- Carries the torque of a holding brake from its friction disc to the motor's shaft: up to 3.7 N m, either way.
- Shaft seat: 18.03 across and 13 long, against a shoulder. A key 6 × 6 × 12 stands with its top 11.5 from the axis.
- The disc is of moulded lining. It must slide freely along the hub and lies between 8.7 and 14.2 mm from the shoulder.
- A plate that doesn't turn begins at 14.2; the hub must stay at least 0.8 short of it.
- With the hub on, the shaft passes through a 35 mm opening.
- Dry, up to about 120 °C. 10,000 a year.

The disc needs a drive that can slide and has wide faces, since its lining is soft. A square does that, 26 across flats, with its corners cut to 33 so that it passes the 35 mm opening. The flats left are about 20.7 wide.

The shape is constant along the axis, which suits pressing and sintering. Only the bore is ground, to 18.00, for 0.03 of press fit.

The keyway reaches 11.8 from the axis. Under a flat that would leave 1.2 mm of wall. It is turned to point at a corner, where at least 2.5 mm remain.

The hub is 13 long, as long as its seat, and ends 1.2 before the plate. Both ends have 0.5 mm chamfers outside and in the bore, each with a 0.15 land. The outer ones lead the disc on. Since the ends are alike, the hub can be pressed on either way round.

CAD program (CadQuery, mm):

```python
"""Brake hub. Alike at both ends; each chamfer ends in a land, and the bore's clears the root of the shaft's shoulder."""

import math
import cadquery as cq

KEY_W = 6
HUB_SEAT_D = 18
HUB_AF, HUB_CORNER_D, HUB_L, HUB_KEYWAY = 26, 33, 13, 2.8
HUB_LEAD_IN = 0.5
HUB_LAND = 0.15


def both_sides(half):
    return [*half, *[(x, -y) for x, y in reversed(half)]]


def hub_corners(play=0):
    """A square on its corner, with the corners cut off."""
    tip = (HUB_CORNER_D + play) / 2
    flat = (HUB_AF + play) / math.sqrt(2) - tip
    return both_sides([(tip, flat), (flat, tip), (-flat, tip), (-tip, flat)])


def hub_bore():
    keyway = cq.Workplane("XY").box(
        HUB_SEAT_D / 2 + HUB_KEYWAY, KEY_W + 0.03, HUB_L, centered=(False, True, False)
    )
    return cq.Workplane("XY").circle(HUB_SEAT_D / 2).extrude(HUB_L).union(keyway)


r = HUB_SEAT_D / 2 + HUB_LAND

lead_in = (
    cq.Workplane("XY")
    .polyline(hub_corners(-2 * (HUB_LAND + HUB_LEAD_IN)))
    .close()
    .workplane(offset=HUB_LEAD_IN)
    .polyline(hub_corners(-2 * HUB_LAND))
    .close()
    .loft(ruled=True)
)
bore_lead_in = (
    cq.Workplane("XZ")
    .polyline([(r + HUB_LEAD_IN, 0), (r, HUB_LEAD_IN), (0, HUB_LEAD_IN), (0, 0)])
    .close()
    .revolve(360, (0, 0, 0), (0, 1, 0))
)

hub = (
    cq.Workplane("XY", origin=(0, 0, HUB_LEAD_IN))
    .polyline(hub_corners())
    .close()
    .extrude(HUB_L / 2 - HUB_LEAD_IN)
    .union(lead_in)
    .cut(bore_lead_in)
    .mirror("XY", (0, 0, HUB_L / 2), union=True)
    .cut(hub_bore())
)

result = hub
```
